The tilting camera head hangs between two side plates, 44 mm apart inside. This one is on the motor's side. Coordinates are (rearward, up) from the tilt axis, in mm.

- **Motor:** a 23 mm centring tube at (0, 0), with M4 screws at (±13.8, −11.6) and (±12.7, 12.7).
- **Camera plate:** against the front edge at −136, M3 at heights 30 and −2.
- **Visor:** rests at height 36, M3 at −116 and −78.
- **Electronics box:** rests at height 44, M3 at −44 and 34.
- **Cross floor:** M3 from the side at (−86, −22), (−65, −22) and (−44, −22).
- **Counterweight:** 25 mm bar between the plates, M4 at (75, −12).

The head weighs 1.5 kg and tilts ±30° above a base 95 mm below the axis. A wall knock can load it with 275 N. Keep the front light, since it has to be balanced behind. Fifty a year.

Several neighbours screw into the plate's edge, and that sets its thickness. 6 mm of 6061-T6 leaves 1.5 mm on each side of an M3 thread. The outline is laser-cut, and the edge threads are tapped in a jig.

A full 6 mm plate would be heavy in the nose, where every gram needs a counterweight. I therefore mill two pockets 4.5 mm deep into the inner face, which leaves a 1.5 mm skin. They take out about 49 g. The nose pocket stops short of the camera, visor and floor screws. The upper pocket lies between the two box screws, so every thread stays in full thickness.

The outline follows the neighbours: a top stepped at 36 and 44 mm, a straight front edge, and a low tail out to 88 mm for the counterweight. Its lower edge is at −26, so the tail clears the base at full tilt.

Pockets on the inside leave the visible face smooth.

The model, in OpenSCAD:

```openscad
// Right cradle side.

$fn = 96;

eps = 0.01;

PITCH_M3 = 0.5;
CLEAR_M3 = 3.4;
CLEAR_M4 = 4.5;
TAP_LONG = 9;
FLANGE_PCD = 36;
FLANGE_PILOT = 23;
FLANGE_ANGLES = [50, 135, -135, -50];  // counted from straight down; uneven, so that the plate can be turned only one way on the motor's shaft
CRADLE_T = 6;
CRADLE_TOP = 44;
CRADLE_FOOT = -26;
CRADLE_REAR = 48;
NOSE_Y = -136;
NOSE_TOP = 36;
NOSE_CHIN = -8;
LENS_Z = 14;
CRADLE_TAIL = 88;
CRADLE_TAIL_TOP = 2;
CRADLE_POCKET = 4.5;
WEIGHT_AT = [75, -12];
CRADLE_FLOOR_Y = [-86, -65, -44];
BOX_SCREW_Y = [-44, 34];
VISOR_SCREW_Y = [-116, -78];
FACE_SCREW_Z = 16;

function unit(v) = v / norm(v);

// The points that round corner p, between its neighbours a and b, to radius r.
function rounded(a, p, b, r) =
    let (
        u = unit(a - p),
        v = unit(b - p),
        angle = acos(u * v),
        centre = p + unit(u + v) * r / sin(angle / 2),
        first = p + u * r / tan(angle / 2) - centre,
        start = atan2(first[1], first[0]),
        sweep = sign(cross(p - a, b - p)) * (180 - angle),
        steps = ceil(abs(sweep) * $fn / 360)
    )
    [for (k = [0 : steps]) centre + r * [cos(start + sweep * k / steps), sin(start + sweep * k / steps)]];

// A closed outline through corners [x, y] or [x, y, radius].
module outline(corners) {
    n = len(corners);
    xy = [for (c = corners) [c[0], c[1]]];
    polygon([
        for (i = [0 : n - 1])
            each len(corners[i]) > 2
                ? rounded(xy[(i + n - 1) % n], xy[i], xy[(i + 1) % n], corners[i][2])
                : [xy[i]]
    ]);
}

module hole(d) {
    cylinder(h = CRADLE_T + 2 * eps, d = d, center = true);
}

// A metric thread down from z = 0, with its tap drill three pitches deeper.
module tapped_hole(d, pitch, depth) {
    core = (d - pitch) / 2;
    bottom = -depth - 3 * pitch;
    rotate_extrude()
        polygon([[0, eps], [d / 2, eps], [d / 2, -depth], [core, -depth], [core, bottom], [0, bottom - 0.6 * core]]);
}

// the flange's screws in the plate's own x (rearward) and y (up)
MATING_SCREWS = [for (a = FLANGE_ANGLES) FLANGE_PCD / 2 * [sin(a), -cos(a)]];
CRADLE_FLOOR_Z = CRADLE_FOOT + 4;
// each thread's mouth and the turn that points it out of the plate's edge
CRADLE_THREADS = [
    for (y = BOX_SCREW_Y) [[y, CRADLE_TOP, 0], [-90, 0, 0]],
    for (y = VISOR_SCREW_Y) [[y, NOSE_TOP, 0], [-90, 0, 0]],
    for (side = [-1, 1]) [[NOSE_Y, LENS_Z + side * FACE_SCREW_Z, 0], [0, -90, 0]]
];
POCKET_R = 4.5;
CRADLE_POCKETS = [
    [[-121, 21], [-121, -2], [-111, -2], [-97, -16], [-27, -16], [-27, 21]],
    [[-36, 39], [-36, 26], [27, 26], [27, 39]]
];

difference() {
    linear_extrude(height = CRADLE_T, center = true)
        outline([
            [NOSE_Y, NOSE_CHIN], [-114, NOSE_CHIN, 8], [-96, CRADLE_FOOT, 8],
            [CRADLE_TAIL, CRADLE_FOOT, 12], [CRADLE_TAIL, CRADLE_TAIL_TOP, 12],
            [CRADLE_REAR, CRADLE_TAIL_TOP, 8], [CRADLE_REAR, CRADLE_TOP, 2],
            [-53, CRADLE_TOP, 4], [-61, NOSE_TOP, 4], [NOSE_Y, NOSE_TOP]
        ]);

    for (pocket = CRADLE_POCKETS)
        translate([0, 0, CRADLE_T / 2 - CRADLE_POCKET])
            linear_extrude(height = CRADLE_POCKET + eps)
                outline([for (c = pocket) [c[0], c[1], POCKET_R]]);

    hole(FLANGE_PILOT);

    for (at = concat(MATING_SCREWS, [WEIGHT_AT]))
        translate(at) hole(CLEAR_M4);

    for (y = CRADLE_FLOOR_Y)
        translate([y, CRADLE_FLOOR_Z]) hole(CLEAR_M3);

    for (thread = CRADLE_THREADS)
        translate(thread[0]) rotate(thread[1]) tapped_hole(3, PITCH_M3, TAP_LONG);
}
```
